Under the washer of a crankshaft bolt, this piece passes 35 kN of clamping force to a bearing and centres that bearing on a hub. Heights are from the clutch's engine-side end; the bolt enters from the top. The bearing's inner ring, 25.42 mm bore and 31 outside with 0.3 mm chamfers, lies between heights 72.6 and 84.6. Its seal is set back 0.4 mm and must not be rubbed. Below it the hub's bore is 25.4 mm, with a key 6.3 mm wide standing 3.2 mm inwards. The shaft ends at 56.5 and must never be touched. A pulley part with a 43.5 mm hole turns round the piece up to height 87.5. The bolt is 7/16 in, and the fitter holds the piece with a 1 3/8 in spanner. 60,000 a year, in damp air.

Flats, a key groove and three diameters would mean several cuts on a lathe and mill. All of them run along one axis, so I press and sinter the piece, grind only the shank and oil the pores.

The shank is 25.43 mm: 0.01 mm tight in the bearing and 0.03 in the hub. It is 25 mm long, 12 for the bearing and 13 for the hub, and so ends 3.1 mm short of the shaft. A 1 mm lead-in starts the press fit, and a groove 6.6 mm wide clears the key.

A 32 mm collar bears on the inner ring. Between the ring's chamfers the contact is about 194 mm², so 35 kN gives 180 MPa. The collar overlaps the seal by only 0.5 mm and doesn't reach it.

The head is 40.5 mm across, 1.5 mm clear of the pulley's hole all round. It is 9 mm high, with flats at 34.8 mm for the spanner. The bolt has an 11.5 mm hole.

The part in build123d (millimetres):

```python
"""Spacer."""

from build123d import *

SHAFT_D, KEY_W, KEY_H = 25.4, 6.3, 3.2  # 1 in crankshaft with a 1/4 in keyway
BORE = SHAFT_D
BOLT_HOLE = 11.5  # takes the 7/16-20 UNF crankshaft bolt
GRIP = 0.03
NOSE_D = 32
HEAD_D, HEAD_FLATS, HEAD_Z, HEAD_H, FLATS_ANGLE = 40.5, 34.8, 87.5, 9, -7.5  # flats for a 1 3/8 in spanner
SHANK_L = 25  # it leaves 48 mm of bore for the crankshaft
SEAT_Z = 84.6
SHANK_Z = SEAT_Z - SHANK_L
SHANK = [(BORE / 2 - 0.3, SHANK_Z), ((BORE + GRIP) / 2, SHANK_Z + 1), ((BORE + GRIP) / 2, SEAT_Z)]


def outline(*corners):
    """A half section through the corners (r, z), in the XZ plane."""
    with BuildSketch(Plane.XZ) as cut:
        Polygon(*corners, align=None)
    return cut.sketch


def key_section(width, height):
    with BuildSketch() as key:
        with Locations((SHAFT_D / 2, 0)):
            RectangleRounded(2 * height, width, 0.4)
    return key.sketch


ground = True

with BuildPart() as spacer:
    with BuildSketch(Plane.XY.offset(HEAD_Z)):
        Circle(HEAD_D / 2)
        Rectangle(HEAD_FLATS, HEAD_D + 1, rotation=FLATS_ANGLE, mode=Mode.INTERSECT)
    extrude(amount=HEAD_H)
    with BuildSketch(Plane.XY.offset(SEAT_Z)):
        Circle(NOSE_D / 2)  # collar on the inner ring
    extrude(amount=HEAD_Z - SEAT_Z)
    with BuildSketch(Plane.XY.offset(SEAT_Z)):
        Circle(BORE / 2 + 0.15)  # shank, grooved for the hub's key
        add(key_section(KEY_W + 0.3, KEY_H + 0.3), mode=Mode.SUBTRACT)
    extrude(amount=-SHANK_L)
    if ground:
        revolve(outline(*SHANK, (BORE, SEAT_Z), (BORE, SHANK_Z)), mode=Mode.SUBTRACT)
    with Locations((0, 0, HEAD_Z)):
        Hole(BOLT_HOLE / 2)

result = spacer.part
```
